This wheel sits straight on a motor shaft and drives a rail robot. Distances run outward from the face of the plate that carries the motor.

The shaft is 18 mm, with a 6 x 6 x 10 mm key centred at 6.6 mm. The wheel must also clamp the inner ring of the front bearing, which is 27 mm outside and faces us at -1.5 mm, inside a 36 mm opening. A cap, 31 mm across and 3 mm high, pulls the wheel on from a seat at 13 mm and must end flush with the wheel's face at 16 mm.

A polyurethane tread, 140 mm outside and 3 mm thick, is moulded on between 2 and 15 mm. The rail's flank rubs the outer face and must not touch the tread. Expect 1,000 N of load and 12 N m at peak. Yearly need: 2,000.

Two faces have to run true here, the rim and the end that clamps the bearing, so the wheel is turned from 6061-T6 bar.

The hub is 40 mm across. A 26 mm nose extends it inward to -1.5 mm, where it presses only on the bearing's inner ring and clears the 36 mm opening by 5 mm all round. A 32 mm recess in front takes the cap flush.

A 3 mm web at the outer face joins hub and rim, and the rest is left hollow to save mass. The 134 mm rim is 5 mm thick. Two grooves, 2.5 mm wide and 1.2 mm deep, key the tread against sliding sideways and leave 3.8 mm of rim. The rim runs out to 16 mm, 1 mm past the tread, so the flank meets metal.

At 12 N m the key presses with 1,330 N on 2.5 x 10 mm. That is 53 MPa, well inside the alloy's strength.

The model, in build123d:

```python
"""Drive wheel."""

import math
from build123d import *

WHEEL_D, TYRE, WHEEL_IN, WHEEL_OUT = 140, 3, 1.5, 16
RIM_D = WHEEL_D - 2 * TYRE
TYRE_Z = (WHEEL_IN + 0.5, WHEEL_OUT - 1)
TYRE_KEY, TYRE_KEY_PITCH = (2.5, 1.2), 6.5  # width and depth of the rim's two grooves, which the tread fills
RIM_BORE = 124
HUB_D = 40
HUB_OUT = 13
AXLE_D = 18
HUB_NOSE_D = 26
CAP_RECESS_D = 32
FRONT_BEARING_Z = (-13.5, -1.5)
WHEEL_KEY = (6, 10)
KEYWAY = {5: (3, 2.3), 6: (3.5, 2.8)}  # DIN 6885: depth in the shaft and in the hub


def block(xs, ys, zs, mode=Mode.ADD):
    with Locations((sum(xs) / 2, sum(ys) / 2, sum(zs) / 2)):
        Box(*(abs(b - a) for a, b in (xs, ys, zs)), mode=mode)


def chamfered(points):
    """An outline in which each (u, v, c) has become a chamfer of c."""
    out = []
    for k, p in enumerate(points):
        if len(p) == 2:
            out.append(p)
            continue
        for q in (points[k - 1], points[(k + 1) % len(points)]):
            share = p[2] / math.dist(p[:2], q[:2])
            out.append((p[0] + (q[0] - p[0]) * share, p[1] + (q[1] - p[1]) * share))
    return out


def half_section(points):
    """The sketch of a turned piece: (radius, z) or (radius, z, chamfer)."""
    with BuildSketch(Plane.XZ) as sketch:
        Polygon(*chamfered(points), align=None)
    return sketch.sketch


def turned(points):
    with BuildPart() as part:
        revolve(half_section(points), Axis.Z)
    return part.part


def tube(outer, inner, z0, z1):
    return turned([(inner / 2, z0), (outer / 2, z0), (outer / 2, z1), (inner / 2, z1)])


def across(size, less=0.0, about=0.0):
    return about - size / 2 + less, about + size / 2 - less


def hub_keyway(bore, width, z0, z1, angle=90):
    with Locations(Rot(0, 0, angle)):
        block((0, bore / 2 + KEYWAY[width][1]), across(width), (z0, z1), Mode.SUBTRACT)


def wheel_section(hub_in, recess_d, *bore):
    return [(HUB_D / 2, hub_in, 0.5), (HUB_D / 2, HUB_OUT), (RIM_BORE / 2, HUB_OUT), (RIM_BORE / 2, WHEEL_IN, 0.5), (RIM_D / 2, WHEEL_IN, 0.5), (RIM_D / 2, WHEEL_OUT, 0.5), (recess_d / 2, WHEEL_OUT, 0.5), *bore]


HUB_NOSE_Z = FRONT_BEARING_Z[1]
DRIVE_WHEEL = wheel_section(WHEEL_IN, CAP_RECESS_D, (CAP_RECESS_D / 2, HUB_OUT), (AXLE_D / 2, HUB_OUT), (AXLE_D / 2, HUB_NOSE_Z, 0.3), (HUB_NOSE_D / 2, HUB_NOSE_Z, 0.3), (HUB_NOSE_D / 2, WHEEL_IN))
TYRE_KEY_D, TYRE_KEYS = RIM_D - 2 * TYRE_KEY[1], [across(TYRE_KEY[0], about=z) for z in across(TYRE_KEY_PITCH, about=sum(TYRE_Z) / 2)]


def tyre_keys(mode):
    add([tube(WHEEL_D - TYRE, TYRE_KEY_D, *zs) for zs in TYRE_KEYS], mode=mode)


with BuildPart() as wheel:
    revolve(half_section(DRIVE_WHEEL), Axis.Z)
    tyre_keys(Mode.SUBTRACT)
    hub_keyway(AXLE_D, WHEEL_KEY[0], HUB_NOSE_Z, HUB_OUT)

result = wheel.part
```
